An optical encoder at the hot rear end of a servo motor, at about 110 C, needs a carrier that holds its round board, 60 mm across and 1.6 mm thick, with a slotted ear 12 mm wide at each screw, over a 42 mm code disc turning at 2,800 rpm. The carrier stands on two faces with M3 threads, 33.5 mm from the axis on opposite sides, and is centred by a 55 mm pilot that rises 2.5 mm above them. Measured from those faces, the disc's tracks lie at 8.1 mm; the read head hangs 2.5 mm below the board and works with a gap of 0.9 to 1.9 mm. The board must stay centred while it is turned 3 degrees each way for adjustment, and a 60 mm cap on the same screws has to be centred too. Yearly need: 6,000.

The read head's gap sets the height. At 12 mm it is 12 - 8.1 - 2.5 = 1.4 mm, the middle of the permitted range.

PPS-GF40 keeps its size and stiffness at 110 C, and moulding forms all the locating features in one shot. The carrier is a ring, 60 mm outside and 55.8 mm in the bore, with an ear at each screw. The disc turns inside it with room to spare.

A full moulded bore would be too uncertain a fit on the pilot. Only three ribs touch it, nominally within some hundredths of a millimetre; where they come out tight, the 2.1 mm wall gives. A lead-in at the foot starts them.

Four posts rise 3 mm above the top and surround the board with 0.05 mm of radial play, so it can turn but not shift. They stand 1.4 mm above the board, which is enough to centre the cap as well.

The part in FreeCAD (millimetres):

```python
"""Encoder carrier."""

import math
import FreeCAD as App
import Part
from FreeCAD import Vector

LEAD_IN = 0.6
CLEARANCE = {3: 3.4, 4: 4.5}
ENCODER_SCREW_R = 33.5
CARRIER_H, CARRIER_BORE, CARRIER_D, EAR_D = 12, 55.8, 60, 9
CENTRING_RIB_R, CENTRING_RIB_AT = 1, 28.52  # three ribs touch the pilot; where they come out tight, the thin ring gives
POST, POST_H, POST_ANGLE, POST_PLAY = (2.8, 5), 3, 55, 0.05  # four posts centre the encoder board and its cap
Z_AXIS = Vector(0, 0, 1)


def outline(arcs, z=0):
    """A closed wire through arcs (x, y, radius, start, end), with straight lines across the gaps."""
    rounds = []
    for x, y, radius, start, end in arcs:
        angles = [math.radians(a) for a in (start, (start + end) / 2, end)]
        rounds.append([Vector(x + radius * math.cos(a), y + radius * math.sin(a), z) for a in angles])
    edges = []
    for points, following in zip(rounds, rounds[1:] + rounds[:1]):
        edges.append(Part.Arc(*points).toShape())
        if points[-1].distanceToPoint(following[0]) > 1e-6:
            edges.append(Part.LineSegment(points[-1], following[0]).toShape())
    return Part.Wire(edges)


def tapered(arcs, height, taper):
    """The outline raised to height, its sides leaning inwards by taper degrees."""
    inset = height * math.tan(math.radians(taper))
    # clockwise arcs are hollow, so they grow as the outline shrinks
    upper = [(x, y, r - inset if end > start else r + inset, start, end) for x, y, r, start, end in arcs]
    return Part.makeLoft([outline(arcs), outline(upper, height)], True, True)


def turned(corners):
    """The body that a half section (radius, z) sweeps about z."""
    points = [Vector(r, 0, z) for r, z in corners]
    return Part.Face(Part.makePolygon(points + points[:1])).revolve(Vector(0, 0, 0), Z_AXIS, 360)


ENCODER_SCREWS = [(0, ENCODER_SCREW_R), (0, -ENCODER_SCREW_R)]


def encoder_outline(ear_w=EAR_D):
    """A disc with two ears; the board has the same outline, but with wider ears."""
    fillet = 2
    x = ear_w / 2 + fillet
    y = math.sqrt((CARRIER_D / 2 + fillet) ** 2 - x ** 2)
    a = math.degrees(math.atan2(y, x))
    ear_y = ENCODER_SCREW_R + EAR_D / 2 - ear_w / 2
    arcs = []
    for side, turn in ((1, 0), (-1, 180)):
        arcs += [
            (0, 0, CARRIER_D / 2, turn - a, turn + a),
            (side * x, side * y, fillet, turn + 180 + a, turn + 180),
            (0, side * ear_y, ear_w / 2, turn, turn + 180),
            (-side * x, side * y, fillet, turn, turn - a),
        ]
    return arcs


def post_outline(radius=0.6):
    """A rectangle with rounded corners."""
    x, y = POST[0] / 2 - radius, POST[1] / 2 - radius
    return [(x, -y, radius, -90, 0), (x, y, radius, 0, 90), (-x, y, radius, 90, 180), (-x, -y, radius, 180, 270)]


seat = CARRIER_D / 2 + POST_PLAY
top = CARRIER_H + POST_H

post = tapered(post_outline(), top, 0.6)
post.translate(Vector(CARRIER_D / 2 + 0.3, 0, 0))
room = turned([(0, CARRIER_H), (seat, CARRIER_H), (seat, top - LEAD_IN), (seat + 0.4, top), (0, top)])
posts = [
    post.rotated(Vector(0, 0, 0), Z_AXIS, angle + turn).cut(room)
    for angle in (POST_ANGLE, -POST_ANGLE)
    for turn in (0, 180)
]

carrier = tapered(encoder_outline(), CARRIER_H, 0.6).multiFuse(posts).removeSplitter()
carrier = carrier.cut(Part.makeCone(CARRIER_BORE / 2, CARRIER_BORE / 2 - 0.15, CARRIER_H))

ribs = []
for angle in (0, 120, 240):
    a = math.radians(angle)
    at = Vector(CENTRING_RIB_AT * math.cos(a), CENTRING_RIB_AT * math.sin(a), 0)
    ribs.append(Part.makeCone(CENTRING_RIB_R, CENTRING_RIB_R + 0.12, CARRIER_H, at))
carrier = carrier.multiFuse(ribs).removeSplitter()

carrier = carrier.cut(Part.makeCone(CARRIER_BORE / 2 + 0.3, CARRIER_BORE / 2 - 0.7, 1))
for x, y in ENCODER_SCREWS:
    carrier = carrier.cut(Part.makeCone(CLEARANCE[3] / 2 + 0.3, CLEARANCE[3] / 2, CARRIER_H, Vector(x, y, 0)))

result = carrier.removeSplitter()
Part.show(result)
```
